In a watch's display works, one small shaft turns once in three hours. It carries a wheel that is driven by the minutes and itself drives two hour wheels.

Heights are from the plate's floor, upward.
- Plate: 0.6 mm thick, pivot hole 0.85 mm.
- Bridge: underside at 2.8 mm, 1.0 mm thick, pivot hole 0.85 mm. The dial lies on top, so nothing may pass it.
- Driven wheel: bore 1.2 mm, hub 1.9 mm across, from 0.15 to 1.35 mm. It must sit fast on the shaft.
- 12-hour wheel: 36 teeth, profile shift −0.4, 1.75 to 2.05 mm, axis 6.75 mm away.
- 24-hour wheel: 72 teeth, shift −0.5, 2.35 to 2.65 mm, axis 12.12 mm away.

Teeth are module 0.3, 20 degrees; both hour wheels are brass. Ratios are 4:1 and 8:1. When the wearer shifts the hour, about 0.23 N mm comes back to this shaft. Lightly oiled, 300 a year.

Ratios of 4 and 8 to wheels of 36 and 72 teeth fix nine teeth. One toothed length from 1.75 to 2.77 mm serves both wheels. A profile shift of +0.4 suits both centre distances and strengthens the roots of so small a pinion. The tips are turned back to 3.48 mm.

Each of these nine teeth works far more often than a tooth of the wheels, and the pivots are thin. I therefore use 42CrMo4 steel, turned, hobbed, hardened, and ground on the pivots and the wheel seat.

The seat is 1.21 mm for the 1.2 mm bore, a press fit. It ends at a 1.9 mm shoulder at 1.35 mm height, which sets the wheel's level. That shoulder is below the tooth roots (2.19 mm), so the hob runs out freely.

Pivots of 0.82 mm run in the 0.85 mm holes. The shoulders stand 0.03 mm off plate and bridge. The shaft is 4.0 mm long and ends inside both pieces.

The part in FreeCAD (millimetres):

```python
"""Minute pinion. Heights count from the outside of the watch's back, so the plate's floor is at 5.6."""

from math import acos, cos, degrees, pi, radians, sin, tan
import FreeCAD as App
import Part
from FreeCAD import Vector

TIGHT, PLAY = 0.01, 0.03  # a pressed shaft is over its hole, a running one under it
SHAKE = 0.03
PLATE_Z = 5
FLOOR_Z = 5.6
BRIDGE_Z = 8.4
BRIDGE_TOP = 9.4
AIR = 0.1
LEVEL = [FLOOR_Z + z for z in (0.15, 0.65, 1.15, 1.75, 2.35)]  # the wheels clear each other by more than shake and tilt
MODULE, PRESSURE = 0.3, 20
CLOSE, TOPPING = 0.005, 0.03  # backlash of the minute train, and how far its pinions' tips are turned back
PIVOT = 0.85
WHEEL_SEAT = 1.2

LOW, HIGH, PIVOT_END = FLOOR_Z + SHAKE, BRIDGE_Z - SHAKE, PLATE_Z + AIR

teeth, shift = 9, 0.4
z0, z1 = LEVEL[3], HIGH
hubs = [  # (diameter, from, to)
    (PIVOT - PLAY, PIVOT_END, BRIDGE_TOP - 3 * AIR),
    (WHEEL_SEAT + TIGHT, LOW, HIGH),
    (1.9, LEVEL[0] + WHEEL_SEAT, HIGH),
]


def polar(r, angle):
    return Vector(r * cos(radians(angle)), r * sin(radians(angle)), z0)


def half_tooth(r):
    a, pitch_d = radians(PRESSURE), MODULE * teeth
    b = acos(min(1, pitch_d / 2 * cos(a) / r))
    thick = MODULE * (pi / 2 + 2 * shift * tan(a)) - CLOSE
    return degrees(thick / pitch_d + tan(a) - a - tan(b) + b)


def rod(d, z0, z1):
    return Part.makeCylinder(d / 2, z1 - z0, Vector(0, 0, z0))


tip = MODULE * (teeth / 2 + 1 + shift) - TOPPING
root = tip + TOPPING - 2.25 * MODULE
start = max(root + 0.05, MODULE * teeth / 2 * cos(radians(PRESSURE)))  # where the involute begins
up, down = [[polar(r, side * half_tooth(r)) for r in (start, (start + tip) / 2, tip)] for side in (-1, 1)]
foot = [polar(root - 0.1, side * half_tooth(start)) for side in (1, -1)]

outline = Part.Wire([
    Part.Arc(up[0], up[1], up[2]).toShape(),
    Part.LineSegment(up[2], down[2]).toShape(),
    Part.Arc(down[2], down[1], down[0]).toShape(),
    Part.LineSegment(down[0], foot[0]).toShape(),
    Part.LineSegment(foot[0], foot[1]).toShape(),
    Part.LineSegment(foot[1], up[0]).toShape(),
])
tooth = Part.Face(outline).extrude(Vector(0, 0, z1 - z0))

result = rod(2 * root, z0, z1)
for i in range(teeth):
    result = result.fuse(tooth.rotated(Vector(0, 0, 0), Vector(0, 0, 1), i * 360 / teeth))
for hub in hubs:
    result = result.fuse(rod(*hub))
result = result.removeSplitter()
Part.show(result)
```
